Each of a drone's six rotor pods needs a plate that joins motor, speed controller and pod into one drive that lifts out for repair. 1,200 a year, in damp cooling air.

Datum: motor axis, x outward along the arm, z = 0 at the pod's seats.

- Pod: four seats at (±20, ±31). M4 x 40 screws come up from a face at z = -33 and thread into this plate; their tips may stand out above it.
- Motor on top: four M4 threads on a 50 mm circle, at 45° to x, screwed from below.
- Controller flat against the underside: 64 x 44 mm, centred at x = -8, with two M3 screws from below at (0, ±27).
- The drive passes up through a 112 mm round mouth.
- Proof load: 320 N upward. The rotor adds 9 N m of torque and 13 N m of tilting.

Everything bolts to one flat plate, so I cut it from 6 mm 7075-T6 by laser, then drill and tap it in a jig. The thickness gives the M4 pod screws one and a half diameters of thread. The hard alloy suits threads that are undone at each motor change. Left bare, though, it corrodes in damp air, worst round steel screws, which can then seize. So the plate is anodised, about 10 µm thick, after tapping, and its screws are set in fresh medium-strength threadlocker each time they go in. That keeps water out of the threads and stops the rotor from shaking the screws loose, yet a hand key still undoes them.

The outline is 62 x 74 mm with 10 mm corners, which passes the pod's mouth easily. The motor screws are countersunk from below, because all four lie under the controller, which must sit flat.

A 34 mm centre hole and two side scallops take out metal. They leave two 5 mm strips at the waist. At the proof load each side carries 160 N over 13.3 mm, or 2.1 N m. Taken by the plate alone, that is 2,100 / 60 = 35 MPa in the strips. Tilting may add 184 N x 13.3 mm / 30 mm³ = 82 MPa in one of them, still far below the alloy's yield of about 500.

The part in OpenSCAD (millimetres):

```openscad
// Bulkhead. Carries the motor above (four M4 on a 50 mm circle) and its controller below.

$fn = 96;
eps = 0.01;

POD_SCREWS = [for (x = [-20, 20], y = [-31, 31]) [x, y]];
BULKHEAD_T = 6;
BULKHEAD_SIZE = [62, 74];
MOTOR_PCD = 50;
ESC_SCREW_Y = 27;
CLEAR_M4 = 4.5;  // clearance hole, ISO 273 medium

// anodised 0.01 mm thick after tapping; all screws go in with fresh medium-strength threadlocker
BULKHEAD_TAPS = [
    for (p = POD_SCREWS) [p, 4],
    for (y = [-ESC_SCREW_Y, ESC_SCREW_Y]) [[0, y], 3]
];
MOTOR_SINK_D = 9;

module on_circle(diameter, count = 4, start = 45) {
    for (k = [0 : count - 1])
        rotate(start + 360 / count * k)
            translate([diameter / 2, 0])
                children();
}

module bulkhead_blank() {
    difference() {
        // round the corners where the side notches meet the edges
        offset(r = 2) offset(delta = -2)
            difference() {
                offset(r = 10)
                    square(BULKHEAD_SIZE - [20, 20], center = true);
                for (side = [-1, 1])
                    translate([side * (BULKHEAD_SIZE[0] + 4) / 2, 0])
                        circle(r = 11);
            }
        circle(r = 17);
    }
}

// through hole, countersunk at 90 degrees from the underside
module motor_screw_hole() {
    translate([0, 0, -eps]) {
        cylinder(d = CLEAR_M4, h = BULKHEAD_T + 2 * eps);
        cylinder(r1 = MOTOR_SINK_D / 2 + eps, r2 = CLEAR_M4 / 2,
                 h = (MOTOR_SINK_D - CLEAR_M4) / 2 + eps);
    }
}

module bulkhead() {
    difference() {
        linear_extrude(BULKHEAD_T)
            bulkhead_blank();
        for (tap = BULKHEAD_TAPS)
            translate([tap[0][0], tap[0][1], -eps])
                cylinder(d = tap[1], h = BULKHEAD_T + 2 * eps);
        on_circle(MOTOR_PCD)
            motor_screw_hole();
    }
}

bulkhead();
```
